Two of these blades make a rotor that turns anticlockwise, seen from above, on a folding drone. Each swings freely on a pin and is flung straight by its own spin.

- Pin: diameter 2.2 mm, 5.9 mm from the rotor's axis.
- The blade's root lies between two hub plates 2.4 mm apart. They are 6.6 mm wide and end 3.2 mm beyond the pin. A boss of 5.4 mm diameter stands on the rotor's axis.
- Rotor diameter: at most 106 mm.
- Thrust per blade: 0.22 N at 8,000 rpm, 0.14 N in hover at 6,300 rpm.
- Folded, it passes under a ceiling 3.9 mm above the middle of the hub's gap. A gear cap under it reaches to 2.6 mm below that middle within 8 mm of the rotor's axis, and to 3.3 mm below it out to 12 mm.
- It will strike furniture and fingers, and should bend, not break.
- Yearly need: 800,000.

Strikes decide the material: polypropylene bends and springs back, and moulds well in thin sections.

The root is a flat pad 2.15 mm thick, which leaves 0.25 mm in the hub's gap, with an eye of 2.45 mm on the 2.2 mm pin. So the blade swings freely and lines itself up. Round the pin the pad's radius is 3.0 mm, which clears the central boss by 0.2 mm. Beyond the hub plates the pad rises with the blade and stiffens the bend.

The tip lies 46.7 mm from the pin, so the rotor measures 2 × (5.9 + 46.7) = 105 mm. The blade is widest 13 mm out, 12.5 mm seen from above and 13.3 mm along its 20° of pitch, and narrows toward the tip at 13°, because the outer part moves faster and meets the air at a flatter angle.

Thickness falls from 1.1 to 0.85 mm. Both edges keep a land of 0.65 mm, so that the melt fills them.

The part in FreeCAD (millimetres):

```python
"""Blade A. The origin is on the pin's axis, not the rotor's, in the middle of the hub's gap; the blade points to +y, z up."""

import math
import FreeCAD as App
import Part
from FreeCAD import Vector

HUB_GAP = 2.4
PIN_D = 2.2
EYE_PLAY = 0.25
BLADE_PAD, BLADE_PAD_T = (3.0, 2.7, 5.9), HUB_GAP - EYE_PLAY
PAD_BEND_Y, PAD_RISE = 4.2, 0.8  # outside the hub the pad rises with the blade, and stands proud of it all round
BLADE_ROWS = [
    (1.8, 2.3, 2.3, 0, 0.0, 1.1),
    (5.0, 4.1, 4.7, 6, 0.1, 1.1),
    (9.0, 5.3, 6.7, 16, 0.7, 1.0),
    (13.0, 5.4, 7.1, 20, 1.2, 0.95),
    (25.0, 4.8, 5.8, 18, 1.05, 0.9),
    (38.0, 4.0, 4.3, 15, 0.8, 0.85),
    (45.4, 3.5, 3.5, 13, 0.65, 0.85),
    (46.7, 2.6, 2.6, 13, 0.4, 0.85),
]
BLADE_EDGE = 0.65  # a land for the melt


def slope(angle):
    return math.tan(math.radians(angle))


def polar(r, angle):
    return (r * math.cos(math.radians(angle)), r * math.sin(math.radians(angle)))


def egg(size):
    """Two circles and their tangents: the large one at the origin, the small one toward +y."""
    large, small, apart = size
    c, s = polar(1, math.degrees(math.asin((large - small) / apart)))
    a = [Vector(k * large * c, large * s, 0) for k in (-1, 1)]
    b = [Vector(k * small * c, apart + small * s, 0) for k in (1, -1)]
    return Part.Face(Part.Wire([
        Part.Arc(a[0], Vector(0, -large, 0), a[1]).toShape(),
        Part.LineSegment(a[1], b[0]).toShape(),
        Part.Arc(b[0], Vector(0, apart + small, 0), b[1]).toShape(),
        Part.LineSegment(b[1], a[0]).toShape(),
    ]))


def across(points, x0, x1):
    """A side view (y, z), drawn from x0 to x1."""
    outline = [Vector(x0, y, z) for y, z in points]
    return Part.Face(Part.makePolygon(outline + outline[:1])).extrude(Vector(x1 - x0, 0, 0))


def even(rows, count):
    """Rows at even steps on curves through the given ones that never overshoot."""
    steps = [math.dist(a[:2], b[:2]) ** 0.7 for a, b in zip(rows, rows[1:])]
    rates = [[(v - u) / h for u, v in zip(a, b)] for a, b, h in zip(rows, rows[1:], steps)]
    slopes = [rates[0], *([2 * p * q / (p + q) if p * q > 0 else 0 for p, q in zip(a, b)] for a, b in zip(rates, rates[1:])), rates[-1]]
    out = []
    for i in range(count):
        s, k = i * sum(steps) / (count - 1), 0
        while k < len(steps) - 1 and s > steps[k]:
            s, k = s - steps[k], k + 1
        t, h = s / steps[k], steps[k]
        out.append([(1 + 2 * t) * (1 - t) ** 2 * a + t * (1 - t) ** 2 * h * p + t * t * (3 - 2 * t) * b + t * t * (t - 1) * h * q for a, b, p, q in zip(rows[k], rows[k + 1], slopes[k], slopes[k + 1])])
    return out


def blade_sections():
    """For each station: the leading edge, the middle and the trailing edge of the camber line, and the thickness."""
    for y, ahead, behind, pitch, camber, thick in even(BLADE_ROWS, 19):
        middle = (behind - ahead) / 2
        yield Vector(-ahead, y, ahead * slope(pitch)), Vector(middle, y, camber - middle * slope(pitch)), Vector(behind, y, -behind * slope(pitch)), thick / polar(1, pitch)[0]


def make_blade_a():
    """Turns anticlockwise from above."""
    sections = []
    for lead, middle, trail, thick in blade_sections():
        ways = (middle * 4 - lead * 3 - trail, trail * 3 + lead - middle * 4)  # of the camber line at both edges
        nose, tail = [Vector(0, 0, BLADE_EDGE / 2 * way.Length / way.x) for way in ways]
        half = Vector(0, 0, thick / 2)
        back = Part.Arc(lead + nose, middle + half, trail + tail)
        face = Part.BSplineCurve()
        face.interpolate([trail - tail, middle - half, lead - nose])
        sections.append(Part.Wire([
            back.toShape(),
            Part.LineSegment(trail + tail, trail - tail).toShape(),
            face.toShape(),
            Part.LineSegment(lead - nose, lead + nose).toShape(),
        ]))
    top, end = BLADE_PAD_T / 2, BLADE_PAD[1] + BLADE_PAD[2] + 0.1
    pad = egg(BLADE_PAD).translated(Vector(0, 0, -top)).extrude(Vector(0, 0, 2 * top + PAD_RISE))
    pad = pad.common(across([(-4, -top), (end, -top), (end, top + PAD_RISE), (PAD_BEND_Y, top), (-4, top)], -4, 4))
    blade = pad.fuse(Part.makeLoft(sections, True, False, False, 8))
    eye_r = (PIN_D + EYE_PLAY) / 2
    blade = blade.cut(Part.makeCylinder(eye_r, 4, Vector(0, 0, -2)))
    return blade.cut(Part.makeCone(eye_r + 0.25, eye_r + 0.25 - 0.35, 0.35, Vector(0, 0, -top)))


result = make_blade_a()
Part.show(result)
```
